- Rear half of a toy robot's white left arm, posed by hand; two 0.7 mm wires run through it to a lamp. 100,000 a year.
- Datum, arm hanging: shoulder axis z 0, seam y 0, x outward from the arm's centre.
- Body wall: x -19.1 to -17.5, with a 12.3 mm hole; the body's two halves part through it at y 0 and close around the stub. Behind it a 12 x 2 rubber ring is squeezed to 1.6 mm.
- Body stops: shelves start 9.4 mm behind and ahead of the axis, faces 3.55 mm above and below it. Travel is 129 degrees.
- Front half: 1.6 mm wall, 27 mm wide at z -42, 30 at z -14, where the shoulder is included; inner lip 0.7 x 1.2 mm. Spigots 5.2 mm wide, 1.6 high, take 2.6 x 8 screws at (x, z) = (3, -9) and (-0.5, -40).
- Hand: oval neck 11.2 x 8 mm through the end at z -55.5; flange 14.4 x 11.2 x 1.5 from z -53.6 up.
- 20 N at the hand, 84 mm down; this half takes half.

The stop decides the shoulder end. Half of 20 N x 84 mm is 840 N·mm. A lug reaching 14 mm from the axis meets the shelf at about 11.7 mm, so it takes 72 N. It is 7 mm wide and 2 mm thick, which gives 72 x 3.7 / 16.3 = 16 MPa at the flange's edge. ABS bears that. The half stub beside it also twists, and needs a test.

The stub is 12 mm across with a 7.2 mm bore for the wires. Its 16 mm flange starts at x -20.7, which leaves the ring its 1.6 mm.

The shell is injection moulded in white ABS with a 1.6 mm wall, and pulls straight off the seam. A rebate in the rim takes the front half's lip and leaves 0.8 mm of wall outside it. Two 8 mm bosses have sockets for the spigots and 5.6 mm wells that sink the screw heads. The wrist is a half hole that closes around the hand's neck.

CAD program (CadQuery, mm):

```python
"""Left arm rear."""

import math
import cadquery as cq

WALL = 1.6
DRAFT = 0.75
LEAN = math.tan(math.radians(2))  # draft of the sculpted skins at their rim
SLOPE = math.tan(math.radians(DRAFT))
SHUT = math.tan(math.radians(3.5))  # lean of the faces on which cavity and core shut
PLAY = 0.15


def row(z, w, front, rear, n=2, x=0, fall=0):
    """A level of a skin: height, half width, depths to the front and rear, exponent, shift along x and tilt."""
    return z, w, front, rear, n, x, fall


SCREW_D = 2.6
CLEAR_D = 2.9
WELL_D = 5.6
WELL_FLOOR = 1.6
SPIGOT_H = 1.6
LEAD_IN = 0.4
WELL_BOSS_D = WELL_D + 2.4
SHELL_BOSS_D = 2 * SCREW_D
LIP_T, LIP_H, LIP_PLAY = 0.7, 1.2, 0.1
SHOULDER_X = 41.5
ARM_X = 59.0
ARM_ROOT = SHOULDER_X + 0.5 - ARM_X
SHOULDER = ((row(ARM_ROOT, 19, 19.6, 19, 2, 0, -SLOPE), row(-10, 19.4, 20.3, 18.4), row(-2, 19.2, 21.1, 16.8, 2, 1.2), row(5.5, 16.8, 21, 14.4, 2, 2.6),
             row(10.5, 13.8, 18, 11.4, 2, 2.8), row(13, 10.6, 13.4, 8.4, 2, 2), row(14.1, 5, 6, 4, 2, 1, SLOPE)),)
WRIST_Z = -55.5
CUFF = (row(WRIST_Z, 10.6, 8.4, 9.6, 2.3, 0, -SLOPE), row(-54.6, 11.5, 9.3, 10.5, 2.3), row(-52.5, 11.7, 9.5, 10.7, 2.3), row(-51.4, 11.3, 9.1, 10.3, 2.3))
FOREARM = (CUFF[-1], row(-49.5, 12.4, 10.2, 12.2, 2.45, -0.1), row(-42, 13.5, 11.2, 15, 2.6, -0.4), row(-34, 13.3, 11.2, 15.4, 2.6, -0.2),
           row(-30.5, 12.9, 10.8, 14.6, 2.6, 0.2), row(-28.6, 12, 9.7, 13.4, 2.6, 0.5))
UPPER_ARM = (FOREARM[-1], row(-23, 12.3, 10.6, 14.4, 2.6, 0.5), row(-14, 12.5, 11.6, 14.8, 2.55, 0.6), row(-6, 11.6, 12, 12.4, 2.2, 0.2), row(0, 9, 10, 9, 2.2))
ARM = (CUFF, FOREARM, UPPER_ARM)
ELBOW_Z, ELBOW_R, ELBOW_X = -26, 6.0, 14.4
ARM_SCREWS = [(3, -9), (-0.5, -40)]
STUB_D, STUB_BORE, STUB_FLANGE_D, STUB_FLANGE_T = 12.0, 7.2, 16.0, 2.4
LUG_R = 14.0
LUG_W = 7.0
RING_GAP = 1.6
WRIST_NECK = (5.6, 4.0)


def flow(rows):
    """Close rows on smooth curves that pass through the given ones and never overshoot them."""
    steps = [math.hypot(b[0] - a[0], max(abs(v - u) for u, v in zip(a[1:4], b[1:4]))) for a, b in zip(rows, rows[1:])]
    rates = [[(v - u) / h for u, v in zip(a, b)] for a, b, h in zip(rows, rows[1:], steps)]
    inner = [[3 * (g + h) * p * q / ((g + 2 * h) * q + (2 * g + h) * p) if p * q > 0 else 0 for p, q in zip(a, b)]
             for a, b, g, h in zip(rates, rates[1:], steps, steps[1:])]
    slopes, out = [rates[0], *inner, rates[-1]], []
    for k, h in enumerate(steps):
        count = math.ceil(h / 0.15)
        for t in (i / count for i in range(count)):
            out.append(tuple((1 + 2 * t) * (1 - t) ** 2 * a + t * (1 - t) ** 2 * h * p + t * t * (3 - 2 * t) * b + t * t * (t - 1) * h * q
                             for a, b, p, q in zip(rows[k], rows[k + 1], slopes[k], slopes[k + 1])))
    return [*out, rows[-1]]


def between(rows, marks, mark):
    """The row at which a rising list of marks, one for each row, reaches mark."""
    k = min(max(sum(m <= mark for m in marks), 1), len(rows) - 1)
    t = (mark - marks[k - 1]) / (marks[k] - marks[k - 1])
    return tuple(a + (b - a) * t for a, b in zip(rows[k - 1], rows[k]))


def levels(zones, inset):
    """The rows of a whole skin, inset by a wall."""
    rows = [zones[0][0], *(level for zone in zones for level in flow(zone)[1:])]
    heights = [level[0] for level in rows]
    low, high, out = heights[0] + inset, heights[-1] - inset, []
    for z in (low, *(z for z in heights[::2] if low + 0.02 < z < high - 0.02), high):
        near = [(q, math.sqrt(max(inset ** 2 - (q[0] - z) ** 2, 0))) for q in rows if z - inset < q[0] <= z + inset]
        sizes = [min(q[i] - t for q, t in near) for i in (1, 2, 3)]
        if min(sizes) > 0.5:
            level = between(rows, heights, z)
            out.append((level[0], *sizes, *level[4:]))
    return [(*out[0][:6], rows[0][6]), *out[1:-1], (*out[-1][:6], rows[-1][6])]


def spot(level, angle):
    """A point of a row: angle runs from 0 at the +x rim over the centre line to pi."""
    z, w, _, depth, n, shift, fall = level
    c, s = math.cos(angle), abs(math.sin(angle))
    k = (abs(c) ** n + s ** n) ** (-1 / n)
    x = (w - LEAN * depth * s * k) * c * k
    y = depth * s * k
    return cq.Vector(shift + x, y, z - fall * y)


def stations(rows, step, bend=0):
    """Rows at even steps along the profile, closer where it bends."""
    moves = [(b[0] - a[0], b[1] - a[1], b[2] - a[2]) for a, b in zip(rows, rows[1:])]
    ways = [cq.Vector(*move).normalized() for move in moves]
    turns = [(b - a).Length for a, b in zip(ways, [*ways[1:], ways[-1]])]
    marks = [0]
    for k, move in enumerate(moves):
        marks.append(marks[-1] + math.hypot(*move) + bend * sum(turns[max(k - 8, 0):k + 9]) / 17)
    count = max(2 * round(marks[-1] / step / 2), 10) - 1
    count += 2 * (count % 10 == 7)  # at these counts the loft is a plain cubic
    return [between(rows, marks, marks[-1] * k / count) for k in range(count + 1)]


def curve(level, count=14):
    """The outline of a row, from rim to rim."""
    nudge = math.pi / count / 200
    ways = [(spot(level, nudge) - spot(level, 0)) * 200, (spot(level, math.pi) - spot(level, math.pi - nudge)) * 200]
    points = [spot(level, math.pi * k / count) for k in range(count + 1)]
    return cq.Edge.makeSpline(points, tangents=ways, parameters=list(range(count + 1)), scale=False)


def lofted(runs):
    """A solid behind the plane y = 0 through runs of rows, with a crease where two runs meet."""
    faces = []
    for run in runs:
        wires = [cq.Wire.assembleEdges([curve(level)]) for level in run]
        # only the skin: the flat ends and the seam are closed below
        faces += [face for face in cq.Solid.makeLoft(wires).Faces() if face.geomType() != "PLANE"]
    rim = [edge for face in faces for edge in face.Edges() if abs(edge.Center().y) < 1e-4]
    for level in (runs[0][0], runs[-1][-1]):
        edge = curve(level)
        line = cq.Edge.makeLine(edge.endPoint(), edge.startPoint())
        faces.append(cq.Face.makeFromWires(cq.Wire.assembleEdges([edge, line])))
        rim.append(line)
    faces.append(cq.Face.makeFromWires(cq.Wire.combine(rim, 1e-4)[0]))
    return cq.Solid.makeSolid(cq.Shell.makeShell(faces)).fix()


def hull(zones, inset=0, step=2.5):
    """The rear half of a sculpted skin as a solid, or inset by a wall."""
    if inset:
        return lofted([stations(levels(zones, inset), step)])
    return lofted([stations(flow(zone), step + 1, 7) for zone in zones])


def post(x, z, d, y0, y1, draft=0.6):
    """A round post or hole of diameter d at y0 that widens toward y1."""
    length = abs(y1 - y0)
    place = cq.Vector(x, y0, z), cq.Vector(0, y1 - y0, 0)
    if not draft:
        return cq.Solid.makeCylinder(d / 2, length, *place)
    return cq.Solid.makeCone(d / 2, d / 2 + length * math.tan(math.radians(draft)), length, *place)


def crosswise(solid):
    """Lays a skin that was lofted upward along x."""
    return solid.mirror(cq.Vector(1, 0, -1))


def barrel(r, x0, x1, ends=(-SLOPE, SLOPE)):
    """Half of a cylinder along x, with drafted ends."""
    corners = [(x0 - ends[0] * y, y) for y in (0, r + 1)] + [(x1 - ends[1] * y, y) for y in (r + 1, 0)]
    wedge = cq.Workplane("XY", origin=(0, 0, -r - 1)).polyline(corners).close().extrude(2 * r + 2)
    plane = cq.Plane(origin=(x0 - 2, 0, 0), xDir=(0, -1, 0), normal=(1, 0, 0))
    return cq.Workplane(plane).circle(r).extrude(x1 - x0 + 4).intersect(wedge)


ARM_GAPS = ((ARM_ROOT, 0, 8, STUB_FLANGE_D + 2), (0, WRIST_Z, 30, 12), (-12, FOREARM[-1][0], 8, 5))  # in the lap, at stub, wrist and the elbow's crease


def arm_form(inset=0):
    """The solid shape of the arm's rear half, or of the room inside it."""
    return cq.Workplane(obj=hull(ARM, inset)).union(crosswise(hull(SHOULDER, inset)))


def rebate():
    """The room for the front shell's lip."""
    room = cq.Workplane("XY")
    seam = arm_form(WALL - LIP_T - LIP_PLAY).faces("<Y").val()
    room = room.newObject([cq.Solid.extrudeLinear(seam, cq.Vector(0, LIP_H + PLAY, 0))])
    for x, z, w, h in ARM_GAPS:
        room = room.cut(cq.Workplane("XZ", origin=(x, -1, z)).rect(w, h).extrude(-(LIP_H + PLAY + 2)))
    return room


STUB_END = SHOULDER_X - WALL - RING_GAP - ARM_X  # the face of the flange that bears on the friction ring

# the skin with its elbow cap
elbow = lofted([[row(8, *[ELBOW_R + 1] * 3), row(ELBOW_X - 0.8, *[ELBOW_R] * 3)],
                [row(ELBOW_X - 0.8, *[ELBOW_R] * 3), row(ELBOW_X, *[ELBOW_R - 1.2] * 3, fall=SLOPE)]])
arm = arm_form().union(crosswise(elbow).moved(cq.Location(cq.Vector(0, 0, ELBOW_Z))))

# the shoulder stub and its stop lug
grow = (LUG_R - STUB_D / 2) * math.tan(math.radians(0.5))
lug = (
    cq.Workplane("XZ", origin=(STUB_END - STUB_FLANGE_T / 2, LUG_R, 0))
    .rect(STUB_FLANGE_T - 0.4, LUG_W)
    .workplane(offset=LUG_R - STUB_D / 2)
    .rect(STUB_FLANGE_T - 0.4 + 2 * grow, LUG_W + 2 * grow)
    .loft(ruled=True)
)
arm = (
    arm.union(barrel(STUB_D / 2, STUB_END - 1, ARM_ROOT + 1))
    .union(barrel(STUB_FLANGE_D / 2, SHOULDER_X + 0.02 - ARM_X, ARM_ROOT + 1))
    .union(barrel(STUB_FLANGE_D / 2, STUB_END - STUB_FLANGE_T, STUB_END))
    .union(lug)
)

# the room inside, around the screw bosses
hollow = arm_form(WALL).union(rebate())
for x, z in ARM_SCREWS:
    hollow = hollow.cut(post(x, z, WELL_BOSS_D, 0.1, 26))
arm = arm.cut(hollow)

# the half holes in the rim for the lamp's lead and the wrist
w, d = WRIST_NECK[0] + 0.1, WRIST_NECK[1] + 0.1
wrist = lofted([[row(WRIST_Z - 1, w, d, d, fall=-SHUT), row(WRIST_Z + WALL + 1, w, d, d, fall=SLOPE)]])
arm = arm.cut(barrel(STUB_BORE / 2, STUB_END - STUB_FLANGE_T - 1, ARM_ROOT + WALL + 1, (-SHUT, SLOPE))).cut(wrist)

# sockets for the front's spigots, with chamfered mouths, then screw holes and wells
for x, z in ARM_SCREWS:
    arm = (
        arm.cut(post(x, z, SHELL_BOSS_D + 2 * PLAY, SPIGOT_H, -0.9))
        .cut(post(x, z, SHELL_BOSS_D + 2 * PLAY - 0.2, 0.1 + LEAD_IN + 0.1, -0.1, 45))
        .cut(post(x, z, CLEAR_D, 0, SPIGOT_H + 3, 0))
        .cut(post(x, z, WELL_D, SPIGOT_H + WELL_FLOOR, 26))
    )

result = arm
```
